This toothed ring turns a one-tonne telescope tube about its declination axis, driven by a steel worm.

- Worm: one start, right hand, normal module 4, pitch diameter 52 mm, hardness 450 HB, greased. Ratio 160:1; axes 346.95 mm apart.
- Carrier: a steel disc of 305 mm radius, with twelve M8 holes on 288 mm radius (at 15° and every 30°) and two 10 mm dowels on the same radius at 90° and 270°.
- Two bushes, 22 mm across, are pressed in on 288 mm radius at 178° and 210°. A bolt entering them loads them with 3.5 kN.
- Torque 300 N m continuous, 600 N m peak, at up to 2.3°/s.
- At the tube's other trunnion a torque motor pushes steadily one way, with 34 N m about the axis, to hold the teeth on one flank.
- A guard leaves 337 mm of radius and 44 mm of width.
- Smooth tracking matters more than life. One a year, with no special tooling beyond a cutter.

At 600 N m the teeth carry 600 / 0.321 = 1.9 kN. Phosphor bronze slides well on hard steel and takes the wear, so the worm keeps its shape. Only a ring is bronze, 270 to 326 mm in radius and 25 mm wide, about 20 kg; the carrier does the rest.

The 160 teeth are throated. A hob of the worm's own size is fed straight in, so tips and roots wrap round the worm and the flanks touch along lines. Straight teeth would touch at points and wear sooner. The blank is cut by plasma, drilled and milled round before hobbing.

Screws, dowels and bushes share the 288 mm circle. That leaves 23 mm of bronze between the screw holes and the tooth roots, and 7 mm inside the bush holes. The dowel holes are reamed together with the carrier, because nothing else centres the ring. Before that, its toothed rim is clocked true to the carrier's bore within 0.02 mm: the screws leave 0.5 mm of play either way, and a ring 0.5 mm off would lose 2 × 0.5 × tan 20° = 0.36 mm of backlash and jam. Backlash is 0.2 mm, or 2 arcminutes about the axis; the torque motor keeps it out of the tracking as long as wind and imbalance stay under 34 N m.

The part in build123d (millimetres):

```python
"""Worm wheel."""

import math
from build123d import *

LATITUDE = 32
WORM_MODULE, WHEEL_TEETH, WORM_PD = 4, 160, 52
WORM_HELIX = math.degrees(math.asin(WORM_MODULE / WORM_PD))
WORM_LEAD = math.pi * WORM_MODULE / math.cos(math.radians(WORM_HELIX))
WHEEL_R = WORM_MODULE * WHEEL_TEETH / 2 / math.cos(math.radians(WORM_HELIX))
WORM_CENTRES, WHEEL_RIM_R = WHEEL_R + WORM_PD / 2, WHEEL_R + 1.2 * WORM_MODULE
THROAT_R, HOB_R = WORM_PD / 2 - WORM_MODULE, WORM_PD / 2 + 1.25 * WORM_MODULE  # tips and roots wrap the worm, and the flanks touch it along lines: 100 MPa at 300 N m, 140 at 600
WHEEL_W = 25
WHEEL_IN = 270
WHEEL_BOLT_R = 288
WHEEL_BOLTS = 12
WHEEL_BACKLASH = 0.2
DEC_STOW_ANGLE, DEC_STOWS = 210, (0, -LATITUDE)  # where the locking bolt stands on the frame, and the two declinations at which it locks the tube: square to the frame, and plumb, to hoist the tube's sections
STOW_BUSH_D = 22
CLEAR = {3: 3.4, 4: 4.5, 5: 5.5, 6: 6.6, 8: 9, 10: 11, 12: 13.5, 16: 17.5, 20: 22, 24: 26}
DOWN = (Align.CENTER, Align.CENTER, Align.MAX)


def sin(degrees):
    return math.sin(math.radians(degrees))


def cos(degrees):
    return math.cos(math.radians(degrees))


def tan(degrees):
    return math.tan(math.radians(degrees))


def ring_of(r, count, z=0, start=0):
    return [Rot(0, 0, start + 360 * k / count) * Pos(r, 0, z) for k in range(count)]


def each(base, places):
    return [base * at for at in places]


def lift(z):
    return Pos(0, 0, z)


def outline(corners):
    """A face through corners (x, y), or (x, y, radius); a negative radius is a chamfer."""
    points, edges, ends = [Vector(*c[:2]) for c in corners], [], []
    for k, corner in enumerate(corners):
        here, size = points[k], corner[2] if len(corner) > 2 else 0
        back, on = (points[k - 1] - here).normalized(), (points[(k + 1) % len(points)] - here).normalized()
        half = back.get_angle(on) / 2
        reach = size / tan(half) if size > 0 else -size
        ends.append((here + back * reach, here + on * reach, size > 0 and here + (back + on).normalized() * (size / sin(half) - size)))
    for k, (start, end, middle) in enumerate(ends):
        if (start - ends[k - 1][1]).length > 1e-6:
            edges.append(Edge.make_line(ends[k - 1][1], start))
        if (end - start).length > 1e-6:
            edges.append(Edge.make_three_point_arc(start, middle, end) if middle else Edge.make_line(start, end))
    return Face(Wire(edges))


def turn(corners, arc=360, mode=Mode.ADD):
    """Revolves a section of corners (r, z) about Z."""
    revolve(Plane.XZ * outline(corners), Axis.Z, arc, mode=mode)


def annulus(inner, outer, t, z=0, arc=360, mode=Mode.ADD):
    turn([(inner, z), (outer, z), (outer, z + t), (inner, z + t)], arc, mode)


def drill(places, d, depth):
    with Locations(*places):
        Cylinder(d / 2, depth, align=DOWN, mode=Mode.SUBTRACT)


def ream(places, d, depth, tight=False):
    """H7 for a dowel that slides in, 0.02 under for one that is driven in."""
    drill(places, d - 0.02 * tight, depth)


WORM_FLANK = tan(20) / cos(WORM_HELIX)  # slope of its flanks, along the axis
STOW_BUSHES = [Rot(0, 0, DEC_STOW_ANGLE + dec) * Pos(WHEEL_BOLT_R, 0, 0) for dec in DEC_STOWS]


def wheel_flank(h, y, side):
    """The point of the wheel that rolls on the worm's flank, h from the middle of the face and y from the worm's axis."""
    r, screw = math.hypot(h, y), WORM_LEAD / 2 / math.pi
    along = screw * math.atan2(h, y) + side * (WORM_LEAD / 4 + WHEEL_BACKLASH / 2 - (r - WORM_PD / 2) * WORM_FLANK)
    reach = (y - WORM_PD / 2) / (screw * h / r**2 + side * WORM_FLANK * y / r)
    return Vector(WORM_CENTRES - y, reach, WHEEL_W / 2 + h).rotate(Axis.Z, math.degrees((along - reach) / WHEEL_R))


def wheel_flanks(h):
    """Both flanks of the gap on the X axis, each from above the rim to the root."""
    top, root = WORM_CENTRES - WHEEL_RIM_R - 0.5, math.sqrt(HOB_R**2 - h**2)
    return [[wheel_flank(h, y, side) for y in (top, (top + root) / 2, root)] for side in (-1, 1)]


sections = [Wire([Edge.make_three_point_arc(*left), Edge.make_line(left[2], right[2]), Edge.make_three_point_arc(*right[::-1]), Edge.make_line(right[0], left[0])])
            for left, right in (wheel_flanks(k * (WHEEL_W + 1) / 4) for k in range(-2, 3))]
with BuildPart() as p:
    annulus(WHEEL_IN, WHEEL_RIM_R, WHEEL_W)
    with Locations(Pos(0, 0, WHEEL_W / 2)):
        Torus(WORM_CENTRES, THROAT_R, mode=Mode.SUBTRACT)
    with PolarLocations(0, WHEEL_TEETH):
        add(Solid.make_loft(sections), mode=Mode.SUBTRACT)
    drill(ring_of(WHEEL_BOLT_R, WHEEL_BOLTS, WHEEL_W, 15), CLEAR[8], WHEEL_W)
    ream(ring_of(WHEEL_BOLT_R, 2, WHEEL_W, 90), 10, WHEEL_W)
    ream(each(lift(WHEEL_W), STOW_BUSHES), STOW_BUSH_D, WHEEL_W)

result = p.part
```
